This part ties an electric cylinder's ball nut to its hollow rod and slides in the barrel. Datum: the nut's flange face, rod side up.

The nut's body is 63 mm, 59 mm long, with eight M8 screws on a 78 mm circle, at ±15° and ±45° from ±x. Its flange is 93 mm, with flats 70 mm apart on ±y that leave room for air. The rod has a 57 mm pilot, an M56 x 1.5 thread reaching 21 mm below its 63 mm shoulder, and 40 kN or more of preload from 450 N m. The barrel's bore is 95 mm. Two 12 x 44 x 9.2 mm keys (M4, 20 mm apart) reach 50.2 mm out on ±x; two 9.7 x 1.5 wear bands guide. Two 10 x 4 magnets face +y at x = ±14.5, height 44. Grease for the keys arrives at height 55.5. At the travel's end a buffer (88 x 73 bore) starts at 72 and metal at 87. Thrust 34 kN, torque 72 N m; air must pass. 300 a year.

Nut, rod and bands must share one axis, so nut seat, rod thread and grooves are turned in one chucking. The rod's pilot seat and shoulder, which centre and square the rod, follow in a second, in soft jaws, with the nut's face against a stop and the body true to 0.02 mm. Then come holes and pockets on the mill.

7075-T6 is for the rod's shoulder. At a friction of 0.1 the 450 N m gives 450 / 0.00644 = 70,000 N of preload, and with the thrust this presses it with 104,000 / 465 = 224 MPa. 6061-T6 yields at about 240 MPa, 7075-T6 above 400 MPa.

The body is 94 mm and 72 mm long. A 68 mm neck goes on to 81 mm inside the buffer, which can therefore give 6 mm before metal meets. The nut's seat is 60 mm deep, 1 mm more than its body.

Band grooves, 10 mm wide and 92 mm across, lie near both ends for the longest guide. Between them a 3 mm groove leads grease round to both keys. The key pockets have their floor 41 mm from the axis and also hold the piston while the rod is tightened. A 7 mm hole passes air.

CAD program (CadQuery, mm):

```python
"""Piston."""

import math
import cadquery as cq

LEAD_IN = 0.8  # chamfer at bores and spigots
PITCH = {3: 0.5, 4: 0.7, 5: 0.8, 6: 1, 8: 1.25, 10: 1.5, 12: 1.75}
BORE = 95  # fine-bored to H8
SLOT_X = 14.5
FRONT_BUFFER = (88, 73, 15)  # outside, bore, thickness
CRUSH = 6  # so far at least a buffer gives before any metal meets
NUT_D = 63
NUT_PCD = 78
NUT_ANGLES = (15, 45, 135, 165, 195, 225, 315, 345)
PISTON_D, PISTON_L, PISTON_PLAY, NUT_ROOM = 94, 72, 0.05, 60
PISTON_NECK_D, PISTON_TOP = 68, PISTON_L + FRONT_BUFFER[2] - CRUSH  # its neck goes inside the front buffer
NUT_THREAD = 19
AIR_D, AIR_Y = 7, -39.5  # lets the barrel's air past the piston
BAND_D = BORE - 2 * 1.5
BAND_GROOVE_W = 10
BAND_AT = (3, 59)
KEY_W = 12
KEY_L = 44
KEY_SEAT = 41
KEY_PITCH = 20
FEED_D, FEED_W, FEED_AT = 91, 3, 55.5  # groove that leads grease from the barrel's nipple round to both keyways
MAGNET_D = 10
MAGNET_SEAT = 38.5
MAGNET_AT = 44
MAGNET_PLAY = 0.1
ROD_THREAD = 56
ROD_PILOT_D = 57
PILOT_L = 4
PILOT_ROOM = 0.5
PILOT_LEAD = 0.5


def polar(r, angle):
    return r * math.cos(math.radians(angle)), r * math.sin(math.radians(angle))


def chamfered(rows):
    """Rows of (diameter, z) or (diameter, z, chamfer) as corner points (radius, z)."""
    corners, points = [cq.Vector(row[0] / 2, row[1]) for row in rows], []
    for k, row in enumerate(rows):
        here = corners[k]
        if len(row) == 2:
            points.append(here)
        else:
            points += [here + (other - here).normalized() * row[2] for other in (corners[k - 1], corners[(k + 1) % len(rows)])]
    return [(p.x, p.y) for p in points]


def turned(*rows):
    """A shape revolved about Z from its half section."""
    return cq.Workplane("XZ").polyline(chamfered(rows)).close().revolve(360, (0, 0, 0), (0, 1, 0))


def ring(bore, outside, z0, z1):
    return turned((bore, z0), (outside, z0), (outside, z1), (bore, z1))


def drilled_depth(size, thread):
    return thread + 3 * PITCH[size]


NUT_SCREWS = [polar(NUT_PCD / 2, angle) for angle in NUT_ANGLES]
KEY_SCREWS = [(0, (PISTON_L + step * KEY_PITCH) / 2) for step in (-1, 1)]


def pilot_seat_rows(pilot, size, face):
    """The mouth of a thread that opens upward: a lead-in, the pilot's seat, and a cone down to the thread."""
    floor = face - PILOT_L - PILOT_ROOM
    return [(pilot, face, PILOT_LEAD), (pilot, floor), (size, floor - (pilot - size) / 2)]


bore = NUT_D + PISTON_PLAY
piston = turned(
    (bore, 0, LEAD_IN), (PISTON_D, 0, LEAD_IN), (PISTON_D, PISTON_L, LEAD_IN), (PISTON_NECK_D, PISTON_L), (PISTON_NECK_D, PISTON_TOP, LEAD_IN),
    *pilot_seat_rows(ROD_PILOT_D, ROD_THREAD, PISTON_TOP), (ROD_THREAD, NUT_ROOM), (bore, NUT_ROOM),
)
for z in BAND_AT:
    piston = piston.cut(ring(BAND_D, PISTON_D + 1, z, z + BAND_GROOVE_W))
piston = piston.cut(ring(FEED_D, PISTON_D + 1, FEED_AT - FEED_W / 2, FEED_AT + FEED_W / 2))

# blind tapped holes for the nut's screws
for d, depth in ((8, NUT_THREAD), (round(8 - PITCH[8], 1), drilled_depth(8, NUT_THREAD))):
    piston = piston.cut(cq.Workplane("XY").pushPoints(NUT_SCREWS).circle(d / 2).extrude(depth))

# keyways and their screw holes
for side in (1, -1):
    keyway = (
        cq.Workplane("YZ", origin=(side * KEY_SEAT, 0, PISTON_L / 2))
        .slot2D(KEY_L, KEY_W, 90)
        .extrude(side * KEY_W)
    )
    piston = piston.cut(keyway)
piston = piston.cut(cq.Workplane("YZ").pushPoints(KEY_SCREWS).circle(4 / 2).extrude(KEY_SEAT, both=True))

magnets = (
    cq.Workplane("XZ", origin=(0, MAGNET_SEAT, 0))
    .pushPoints([(side * SLOT_X, MAGNET_AT) for side in (-1, 1)])
    .circle((MAGNET_D + MAGNET_PLAY) / 2)
    .extrude(-MAGNET_D)
)
piston = piston.cut(magnets)
piston = piston.cut(cq.Workplane("XY").center(0, AIR_Y).circle(AIR_D / 2).extrude(PISTON_L))

result = piston
```
